This cap covers the place where two cables enter a motor, and anchors them.

- Datum: the housing's flat seat, 27 mm wide and 23 mm long (y −12 to +11); z up from it.
- Fixing points: M2.5 threads at (±10.6, 1.5), 4.9 mm deep.
- Cables: Ø5, at x ±3.1, z 3.7, leaving toward −y. Each bears a 50 N tug.
- On each cable sits a crimped ferrule, Ø5.7 and 3 mm long, its front end at y −4.3.
- Beneath lies a rubber gasket 1 mm thick, to be squeezed by 0.15 mm. A rubber block 3 mm thick stands on it round the cables, just inside the cap's front.
- The wires turn down into the housing through an opening centred at y 3.6.
- Height available: 14 mm above the seat.
- Up to 107 °C, near mains-voltage wires; 12,000 a year.

Glass-filled PA6 of flammability class V0 suits the heat and the live wires, and a two-plate mould that parts at the rim makes the cap without slides.

The cap is 26.4 × 20 mm, with walls of 1.5 mm, and its top is 8.3 mm above the seat. Two collars, 0.85 mm long, land on the housing: they set the gasket's squeeze and carry the screws' force past the rubber.

Two walls of 1.2 mm hang from the roof and straddle the cables, one on each side of the ferrules. Their slots are 5 mm wide, so the 5.7 mm ferrules cannot pass, and a tug ends in the cap.

The cables' opening runs down to the rim. Its sides lean by 4°, because the mould's halves shut on each other there and would scrape on upright faces. The screw heads sit in recesses 4.1 mm deep that open to the sides.

The model, in FreeCAD:

```python
"""Outlet cap. z = 0 is its rim, 0.85 above the housing's seat; OUTLET_SEAT, OUTLET_FOOT, OUTLET_TOP and LEAD_Y are heights above the motor's axis."""

from math import pi, radians, tan
import FreeCAD as App
import Part
from FreeCAD import Vector

DRAFT = 1
OUTLET_W = 26.4
OUTLET_L = 20
OUTLET_TOP = 49.3
OUTLET_REAR_R, OUTLET_FRONT_R, OUTLET_WALL = 4, 1, 1.5
SHUT_OFF = 4  # the lean of the leads' opening, where the mould's halves shut on each other
OUTLET_SCREW_AT, OUTLET_RECESS_D, OUTLET_RECESS = (10.6, 1.5), 6, 4.1
OUTLET_SEAT, GASKET_T, SQUEEZE = 41, 1, 0.15
OUTLET_FOOT = OUTLET_SEAT + GASKET_T - SQUEEZE
GROMMET_L = 3
LEAD_D, LEAD_X, LEAD_Y = 5, 3.1, 44.7
OUTLET_COLLAR_D = 4.8
FERRULE_L = 3
ANCHOR_T = 1.2
FERRULE_AT = OUTLET_WALL - OUTLET_L / 2 + GROMMET_L + ANCHOR_T


def slope(angle):
    return tan(radians(angle))


def both_sides(shape):
    return [shape, shape.mirror(Vector(0, 0, 0), Vector(1, 0, 0))]


def outlet_outline(inset=0, lean=0, z=0):
    x, y = OUTLET_W / 2 - inset - lean, OUTLET_L / 2 - inset - lean
    rear, front = OUTLET_REAR_R - inset - lean, OUTLET_FRONT_R - lean
    arcs = []
    for i, (sx, sy, r) in enumerate([(1, 1, rear), (-1, 1, rear), (-1, -1, front), (1, -1, front)]):
        circle = Part.Circle(Vector(sx * (x - r), sy * (y - r), z), Vector(0, 0, 1), r)
        arcs.append(Part.Arc(circle, i * pi / 2, (i + 1) * pi / 2))
    edges = []
    for arc, following in zip(arcs, arcs[1:] + arcs[:1]):
        edges += [arc.toShape(), Part.LineSegment(arc.EndPoint, following.StartPoint).toShape()]
    return Part.Wire(edges)


def drafted_block(inset, height):
    return Part.makeLoft([outlet_outline(inset), outlet_outline(inset, height * slope(DRAFT), height)], True, True)


def anchor_wall(y):
    """It hangs from the outlet cap's roof and straddles both leads"""
    height, centre, r = OUTLET_TOP - OUTLET_FOOT - OUTLET_WALL, LEAD_Y - OUTLET_FOOT, LEAD_D / 2
    thin = ANCHOR_T / 2 - height * slope(DRAFT)
    x = -OUTLET_W / 2
    profile = Part.makePolygon([
        Vector(x, y - thin, 0),
        Vector(x, y + thin, 0),
        Vector(x, y + ANCHOR_T / 2, height),
        Vector(x, y - ANCHOR_T / 2, height),
        Vector(x, y - thin, 0),
    ])
    wall = Part.Face(profile).extrude(Vector(OUTLET_W, 0, 0))
    slots = []
    for x in (LEAD_X, -LEAD_X):
        start = y - ANCHOR_T
        foot_left, foot_right = Vector(x - r - 0.1, start, 0), Vector(x + r + 0.1, start, 0)
        right, left = Vector(x + r, start, centre), Vector(x - r, start, centre)
        slot = Part.Wire([
            Part.LineSegment(foot_left, foot_right).toShape(),
            Part.LineSegment(foot_right, right).toShape(),
            Part.Arc(right, Vector(x, start, centre + r), left).toShape(),
            Part.LineSegment(left, foot_left).toShape(),
        ])
        slots.append(Part.Face(slot).extrude(Vector(0, 2 * ANCHOR_T, 0)))
    return wall.cut(slots)


def outlet_room():
    """What the mould's core forms in the outlet cap: the wires' room and the leads' opening."""
    height = OUTLET_TOP - OUTLET_FOOT - OUTLET_WALL
    room = drafted_block(OUTLET_WALL, height)
    post = Part.makeCone(OUTLET_RECESS_D / 2 + 1.2, OUTLET_RECESS_D / 2 + 1.3, height, Vector(*OUTLET_SCREW_AT, 0))
    room = room.cut(both_sides(post))
    for y in (FERRULE_AT - ANCHOR_T / 2, FERRULE_AT + FERRULE_L + ANCHOR_T / 2):  # two walls shut the leads' ferrules in
        room = room.cut(anchor_wall(y))
    y = 2 * OUTLET_WALL - OUTLET_L / 2
    half, top = LEAD_X + LEAD_D / 2 + 0.3, height - 0.2
    foot = half + top * slope(SHUT_OFF)
    profile = Part.makePolygon([
        Vector(-foot, y, 0),
        Vector(foot, y, 0),
        Vector(half, y, top),
        Vector(-half, y, top),
        Vector(-foot, y, 0),
    ])
    mouth = Part.Face(profile).extrude(Vector(0, -3 * OUTLET_WALL, 0))
    corners = [e for e in mouth.Edges if e.CenterOfMass.z > top - 0.01 and abs(e.CenterOfMass.x) > half - 0.01]
    mouth = mouth.makeFillet(LEAD_D / 2, corners)
    return room.fuse(mouth).removeSplitter()


def screw_recess(x, y, z):
    r, half = OUTLET_RECESS_D / 2, (OUTLET_RECESS_D - 1) / 2
    growth = OUTLET_RECESS * slope(DRAFT)
    sections = []
    for h, level in ((half, z), (half + growth, z + OUTLET_RECESS)):
        corners = [(-h, -h), (h, -h), (h, h), (-h, h), (-h, -h)]
        sections.append(Part.makePolygon([Vector(x * 1.25 + dx, y + dy, level) for dx, dy in corners]))
    opening = Part.makeLoft(sections, True, True)
    return Part.makeCone(r, r + growth, OUTLET_RECESS, Vector(x, y, z)).fuse(opening).removeSplitter()


height = OUTLET_TOP - OUTLET_FOOT
cap = drafted_block(0, height)
cap = cap.makeFillet(0.5, [e for e in cap.Edges if e.BoundBox.ZMin > height - 0.01])
cap = cap.cut(outlet_room())

x, y = OUTLET_SCREW_AT
# the screw's recess opens to the side
cap = cap.cut(both_sides(screw_recess(x, y, height - OUTLET_RECESS)))
cap = cap.cut(both_sides(Part.makeCone(1.4, 1.45, height - OUTLET_RECESS, Vector(x, y, 0))))

# Collars land on the housing and set the gasket's squeeze
collar_h = OUTLET_FOOT - OUTLET_SEAT
collar = Part.makeCone(OUTLET_COLLAR_D / 2 - 0.05, OUTLET_COLLAR_D / 2, collar_h, Vector(x, y, -collar_h))
collar = collar.cut(Part.makeCone(1.45, 1.4, collar_h, Vector(x, y, -collar_h)))
cap = cap.fuse(both_sides(collar))

result = cap.removeSplitter()
Part.show(result)
```
